Inside our pump's bell-shaped rotor stands a fixed column that holds the magnetic bearings and motor. Heights are above the base's top face.

- Base: 106 mm bore, six M5 threads on a 122 mm circle, exhaust channel from 140 mm diameter outward.
- Steel cores, 82.1 mm across, inserted from below: at 24–40, 65–89 and 114–130 mm. Sensors and spacers continue the stack to 144.
- Thrust magnet, 99.99 mm across, top at 4 mm; four M4 screws on a 91 mm circle reach 10.2 mm higher.
- Emergency bearing, 47 x 7 mm, top at 156, changed from above; its retainer takes four M3 screws on a 54 mm circle.
- Rotor's inside: 98 mm across from 118 to 149, narrowing to 68 at 157.

A bearing magnet pulls 157 N sideways at 122 mm. Coil heat must reach the base. Chlorine-bearing gas outside; bake-out at 100 °C. 300 a year.

Everything here shares one axis and sheds heat downward, so I turn the column in one piece from 6061, which conducts well.

The cores are shrunk into an 82 mm bore. Cold, it grips them by 0.1 mm. At 100 °C aluminium has outgrown steel by 82 × 11e-6 × 80 = 0.07 mm, so some grip remains. This bore, the thrust magnet's 100 mm seat and the spigot into the base are turned in one chucking.

The wall is 5 mm, which leaves 3 mm to the rotor. Even with that wall right down to the base, 157 N would bend it by only 157 × 122³/(3 × 69,000 × 1.3e6) = 0.001 mm. Near the foot it thickens to 11 mm, because the M4 threads would break out of 5 mm. The top is coned to follow the rotor.

The flange is 136 mm across and stops short of the exhaust channel. Electroless nickel, 10 µm, protects against chlorine.

The model, in OpenSCAD:

```openscad
// Column.

$fn = 192;

PITCH = [[3, 0.5], [4, 0.7]];
CLEAR = 5.5;  // M5
TAP_DEPTH = 7;  // M3
EDGE = 0.5;
EPS = 0.01;

function polar(r, angle) = [r * cos(angle), r * sin(angle)];

function circle(r, count) = [for (k = [0 : count - 1]) polar(r, 360 * k / count)];

Z_HOUSING = 148;
Z_COLUMN_TOP = 304;
Z_BORE_END = 292;
Z_CUP = 152;
UPPER_BEARING = [17.5, 23.5, 7];
STATOR_R = 41;
CUP_R = 50;
WELL_R = 53;
COLUMN_R = 46;
COLUMN_FLANGE = 68;
COLUMN_T = 8;
NOSE_R = 31;
COLUMN_H = Z_COLUMN_TOP - Z_HOUSING;
CUP_SEAT = Z_CUP - Z_HOUSING;
CUP_TAP = 12;
COLUMN = [
    [CUP_R, -5],
    [WELL_R - 0.05, -5],
    [WELL_R - 0.05, 0],
    [COLUMN_FLANGE, 0],
    [COLUMN_FLANGE, COLUMN_T],
    [WELL_R - 1, COLUMN_T],
    [WELL_R - 1, 22],
    [COLUMN_R, 28],
    [COLUMN_R, COLUMN_H - 9],
    [NOSE_R, COLUMN_H - 2],
    [NOSE_R, COLUMN_H],
    [UPPER_BEARING[1], COLUMN_H],
    [UPPER_BEARING[1], COLUMN_H - UPPER_BEARING[2]],
    [21.5, COLUMN_H - UPPER_BEARING[2]],
    [21.5, Z_BORE_END - Z_HOUSING],
    [STATOR_R, Z_BORE_END - Z_HOUSING],
    [STATOR_R, CUP_SEAT],
    [CUP_R, CUP_SEAT]
];
COLUMN_SCREWS = circle(61, 6);
CUP_SCREWS = circle(45.5, 4);
UPPER_RETAINER_SCREWS = circle(27, 4);

function unit(v) = v / norm(v);

// A turned section, counter-clockwise in (r, z), with its square outer corners broken.
function half_section(points, edge = EDGE) =
    let (n = len(points))
    [for (i = [0 : n - 1])
        let (
            b = points[i],
            u = unit(b - points[(i + n - 1) % n]),
            v = unit(points[(i + 1) % n] - b)
        )
        each (cross(u, v) > 0.999 ? [b - edge * u, b + edge * v] : [b])];

module turned(points, edge = EDGE) {
    rotate_extrude()
        polygon(half_section(points, edge));
}

// Holes that go down from z = 0.
module drilled(places, d, depth) {
    for (p = places)
        translate([p[0], p[1], -depth])
            cylinder(d = d, h = depth + EPS);
}

function pitch(d) = lookup(d, PITCH);

function tap_drill(d) = round((d - pitch(d) + 0.001) * 10) / 10;

module tapped(places, d, depth = TAP_DEPTH) {
    drilled(places, d, depth);
    drilled(places, tap_drill(d), depth + 2 * pitch(d));
}

difference() {
    turned(COLUMN);
    translate([0, 0, COLUMN_T])
        drilled(COLUMN_SCREWS, CLEAR, COLUMN_T + EPS);
    translate([0, 0, CUP_SEAT])
        mirror([0, 0, 1])
            tapped(CUP_SCREWS, 4, CUP_TAP);
    translate([0, 0, COLUMN_H])
        tapped(UPPER_RETAINER_SCREWS, 3);
}
```
